Above an exercise bike's flywheel, a cover hides the stop brake and the magnet carrier. Datum: the flywheel's axis in the middle plane.

1. Main tube: flat oval, 82.6 x 41.3 mm, rising forward at 43°. Its axis passes 291 mm above and behind the datum.
2. Head tube: 69.9 x 41.3 mm, leaning back 18°. Its mouth is 75 mm behind and 479 mm above.
3. Brake shaft: 9.5 mm, leaning back 30°, on a line 64 mm ahead of the datum. Its spring and clip reach 409 mm up that line; the pushed knob comes down to 445 mm.
4. Two M5 screws enter the main tube's upper edge, square to it, 305 mm behind and 171 mm above, and 258 mm behind and 214 mm above. They also hold a bottle holder.
5. The mechanism's pins reach 24 mm to each side, 113 mm behind and 204 mm above, and 100 mm behind and 220 mm above. The magnet carrier's tail runs back to 225 mm behind, and its stop stud ends 84 mm above. The flywheel is 440 mm across and 28 mm wide, and the fork's legs pass it with their inner faces 44 mm to each side. On the right, from 21 mm out, lies the belt cover; its top is 99 mm above at 247 mm behind, and falls toward the front.
6. It goes on along the shaft, with the tubes in place.
7. 40,000 a year, indoors.

The cover has to go on along the brake shaft, so I also let the mould open that way. One direction then serves both, and the sides widen downward as draft.

It is an ABS moulding with a 2.5 mm wall. The upper part is 47 mm wide at the top and 48 mm at the head tube, which leaves about 0.7 mm on each side of that 41.3 mm tube, and about 1.5 mm or more beside the main tube. Below, a skirt flares to about 77 mm and clears the mechanism's pins.

The cover also hides the magnet carrier from the side, so its hem is low at the rear. A hem that only fell from 143 mm above the datum at 254 mm behind to 127 mm at 187 mm behind would leave the carrier's tail, spring and stop stud up to 48 mm below it, and the end of its last magnet 7 mm, in sight and open to fingers. So from 247 to 192 mm behind, the hem lies 80 mm above the datum on the left, 4 mm below the stud's end. On the right it stops 3 mm over the belt cover, which hides the rest. From 192 mm it rises in a straight line to 131 mm above at 175 mm behind, which covers the magnet's end too. The rear edge of this low part slopes forward as it falls, 9° off the mould's draw; an upright edge would be an undercut.

The top is cut off square to the head tube and notched for it, with 0.5 mm of room behind the tube and 0.3 mm at the sides; in front the notch is open. At the shaft it lies 427 mm up, between the spring and the pushed knob. The shaft's hole is 13.5 mm, so the shaft never rubs.

The bottle holder's screws clamp the cover, and no others are needed. Their holes run with the mould's draw, 13° off the screws, and at 6.6 mm leave room for that.

CAD program (CadQuery, mm):

```python
"""Brake cover, drawn in its place on the bike: x forward, z up, the flywheel's axis at x = 772, z = 320."""

from math import cos, radians, sin
import cadquery as cq


def aim(angle, x, z):
    """A place in the bike's middle plane whose z axis rises at this angle from the front."""
    a = radians(angle)
    return cq.Plane(origin=(x, 0, z), xDir=(sin(a), 0, -cos(a)), normal=(cos(a), 0, sin(a)))


INCH = 25.4
SKIN = 2.5
BIG = (3.25 * INCH, 1.625 * INCH)
MAST = (2.75 * INCH, 1.625 * INCH)
CRANK_X, CRANK_Z, FLY_X, FLY_Z = 331, 307, 772, 320
RISE, LEAN, KNOB_ANGLE = 43, 108, 120
MAIN = aim(RISE, CRANK_X, CRANK_Z)
HEAD = aim(LEAN, 697, 799)
KNOB, KNOB_X = aim(KNOB_ANGLE, FLY_X, FLY_Z), 64  # the brake shaft passes KNOB_X ahead of the axle
BOTTLE_AT, BOTTLE_PITCH = 225, 64  # standard bottle cage screws


def ridge(s, over=0):
    """A point on the main tube's upper edge, s from the crank."""
    return MAIN.toWorldCoords((-BIG[0] / 2 - over, 0, s))


SHAFT_D = 0.375 * INCH
BRAKE_BACK, BRAKE_TOP, BRAKE_HALF, BRAKE_RIM = 591, -48, 23.5, 164
CREASES = [((524, 25.5, 506), (706, 24.6, 654)), ((579, 30, 481), (756, 38, 553))]  # the skirt flares between these lines
BRAKE_HEM = [(425, 510), (474, 462), (525, 400), (580, 400), (597, 451)]  # low at the rear, to hide the magnet carrier
RIGHT_HEM = [(475, 427), (593, 415)]  # on the right the hem stops at this line, 3 mm over the belt cover
BRAKE_FRONT = [(-16, -302), (-36.5, -205), (-36.5, -125), (-28, -106), (-14, -97), (-14, 0)]


def flank(body, a, b, c, wall):
    """Keeps what lies inside the plane through three points, and inside its mirror image."""
    p, q, r = (cq.Vector(x, y - wall, z) for x, y, z in (a, b, c))
    normal = (q - p).cross(r - p)
    if normal.y > 0:
        normal = normal * -1
    inside = cq.Workplane(cq.Plane(origin=p, xDir=q - p, normal=normal)).rect(2000, 2000).extrude(1000)
    return body.intersect(inside).intersect(inside.mirror("XZ"))


def brake_cover_body(wall):
    upper, lower = CREASES
    low, high = ridge(150, SKIN - wall), ridge(500, SKIN - wall)
    knee = low + (high - low) * ((BRAKE_BACK + wall - low.x) / (high.x - low.x))

    skirt = (
        cq.Workplane("XZ")
        .polyline([
            (upper[0][0] - 60, upper[0][2] - 42),
            (upper[1][0] + 100, upper[1][2] + 88),
            (850, 380),
            (upper[0][0] - 60, 380),
        ])
        .close()
        .extrude(60, both=True)
    )
    skirt = flank(skirt, *upper, lower[1], wall)
    below = cq.Vector(*lower[0]) + KNOB.zDir * 100 - cq.Vector(0, 1.5, 0)
    skirt = flank(skirt, *lower, below.toTuple(), wall)

    body = (
        cq.Workplane("XZ")
        .polyline([(low.x, low.z), (knee.x, knee.z), (knee.x, 850), (850, 850), (850, 370), (low.x, 370)])
        .close()
        .extrude(40, both=True)
        .edges(cq.selectors.NearestToPointSelector(knee.toTuple()))
        .fillet(30 + wall)
    )
    sides = [(0, BRAKE_HALF, 440), (100, BRAKE_HALF, 440), (0, BRAKE_HALF + 1.2, 340)]
    body = flank(body, *[KNOB.toWorldCoords(point).toTuple() for point in sides], wall)
    body = (
        body.edges()
        .filter(lambda e: abs(e.tangentAt(0.5).y) < 0.1 and e.Center().x < 700 and 440 < e.Center().z < 800)
        .fillet(21 - wall)
    )
    body = body.cut(cq.Workplane(HEAD).workplane(offset=BRAKE_TOP - wall).rect(2000, 2000).extrude(1000))
    if not wall:
        body = body.faces(cq.selectors.DirectionMinMaxSelector(HEAD.zDir)).edges().chamfer(2)
    return body.union(skirt)


cover = brake_cover_body(0).cut(brake_cover_body(SKIN))

front = [HEAD.toWorldCoords((n, 0, s)) for n, s in BRAKE_FRONT]
cover = cover.intersect(
    cq.Workplane("XZ")
    .polyline([*BRAKE_HEM, *[(v.x, v.z) for v in front], (425, 800)])
    .close()
    .extrude(60, both=True)
)
cover = cover.cut(
    cq.Workplane("XZ")
    .polyline([*RIGHT_HEM, (RIGHT_HEM[1][0], 380), (RIGHT_HEM[0][0], 380)])
    .close()
    .extrude(60)  # toward the right only
)
cover = cover.intersect(cq.Workplane(KNOB).workplane(offset=BRAKE_RIM).rect(2000, 2000).extrude(1000))
cover = cover.cut(
    cq.Workplane(HEAD).workplane(offset=BRAKE_TOP - 6).slot2D(MAST[0] + 1, MAST[1] + 0.6).extrude(11)
)
cover = cover.cut(
    cq.Workplane(KNOB).workplane(offset=420).center(KNOB_X, 0).circle((SHAFT_D + 4) / 2).extrude(30)
)
for s in (0, BOTTLE_PITCH):
    screw = cq.Plane(origin=ridge(BOTTLE_AT + s, SKIN / 2), xDir=KNOB.xDir, normal=KNOB.zDir)
    cover = cover.cut(cq.Workplane(screw).circle(6.6 / 2).extrude(6, both=True))

# the part's own origin is on the flywheel's axis, and its z axis runs up parallel to the brake shaft, KNOB_X behind it
result = cq.Workplane(obj=cover.val().moved(cq.Location(KNOB).inverse))
```
